A cart's steel wheel must be held on its shaft but insulated from it. You design the hub between the two; all four wheels use the same one.

Measure from the wheel's middle plane. The wheel's disc is 30 mm thick with a 128 mm bore. A laminate collar lies on each face, 6 mm thick, 216 mm across, with a 116 mm bore that fits on the hub. Outside the outer collar comes a 10 mm steel ring. Six M12 x 70 screws on a 170 mm circle go in through that ring and clamp the stack. The shaft's seat is 75.06 mm, with a 20 x 12 x 80 mm key standing 4.5 mm proud. The hub is held endways between faces 50 mm to each side.

Loads: 40 kN on the wheel and 1,060 N m at peak. Our lathe takes 250 mm. 400 a year.

The screws reach the hub from one side only, so I put the threads in a flange at the back of the stack. It is 208 mm across and 18 mm thick, which gives the M12 screws one and a half diameters of thread and still fits the lathe. The 70 mm screws end flush with its back face.

From that flange a barrel of 115.94 mm runs outward, and collars and ring slide onto it with little play. The hub is 100 mm long, so it fills the space between the shaft's two end faces.

It is turned from C45 bar, broached, drilled and tapped. The bore is ground to 75 mm, a press fit on the seat. If the fit gave nothing, the key would carry 1,060 N m at 37.5 mm radius, 28 kN. Over 60 mm of straight flank, 4.5 mm high, that is 105 MPa, which C45 bears.

The part in FreeCAD (millimetres):

```python
"""Wheel hub."""

import math
import FreeCAD as App
import Part
from FreeCAD import Vector

DISC_T = 30
HUB_D, HUB_L, HUB_BORE, HUB_FLANGE_D, HUB_FLANGE_T = 116, 100, 75, 208, 18
HUB_PCD = 170
HUB_SCREWS = 6
COLLAR_T = 6
COLLAR_Z = DISC_T / 2 + COLLAR_T
HUB = [-HUB_L / 2, (HUB_D, -COLLAR_Z - HUB_FLANGE_T), (HUB_FLANGE_D, -COLLAR_Z), (HUB_D - 0.06, HUB_L / 2)]
WHEEL_KEY = (20, 12, 80, 7.5, 4.9)


def stepped(outline, edge=1.0, inside=False):
    """(radius, z) along a turned outline, its free edges chamfered."""
    start, *steps = outline
    sign, points = -1 if inside else 1, []
    for k, (d, to) in enumerate(steps):
        r = d / 2
        for z, way, j in ((start, 1, k - 1), (to, -1, k + 1)):
            size = edge
            if 0 <= j < len(steps):
                drop = sign * (d - steps[j][0]) / 2
                size = min(edge, drop / 2) if drop > 1.2 else 0
            points += [(r - sign * size, z), (r, z + way * size)][::way] if size else [(r, z)]
        start = to
    return points


def section(outline, edge=1.0, inside=False):
    """Half the section of a turned outline, from the axis out."""
    points = stepped(outline, edge, inside)
    points = [(0, points[0][1]), *points, (0, points[-1][1])]
    return Part.Face(Part.makePolygon([Vector(r, 0, z) for r, z in points + points[:1]]))


def through(outline, d):
    """A plain bore from end to end of a turned outline."""
    return [outline[0], (d, outline[-1][1])]


def circle_of(pcd, count, first=0):
    return [(pcd / 2 * math.cos(a), pcd / 2 * math.sin(a)) for a in (math.radians(first + 360 * k / count) for k in range(count))]


def keyway(key, d, z, length):
    """A hub's keyway, which lies toward +x."""
    return Part.makeBox(d / 2 + key[4], key[0], length, Vector(0, -key[0] / 2, z))


HUB_HOLES = circle_of(HUB_PCD, HUB_SCREWS, 30)

axis = Vector(0, 0, 1)
hub = section(HUB).revolve(Vector(0, 0, 0), axis, 360)
hub = hub.cut(section(through(HUB, HUB_BORE), inside=True).revolve(Vector(0, 0, 0), axis, 360))
hub = hub.cut(keyway(WHEEL_KEY, HUB_BORE, -HUB_L / 2, HUB_L))
for x, y in HUB_HOLES:
    hub = hub.cut(Part.makeCylinder(12 / 2, HUB_L, Vector(x, y, -HUB_L / 2)))

result = hub
Part.show(result)
```
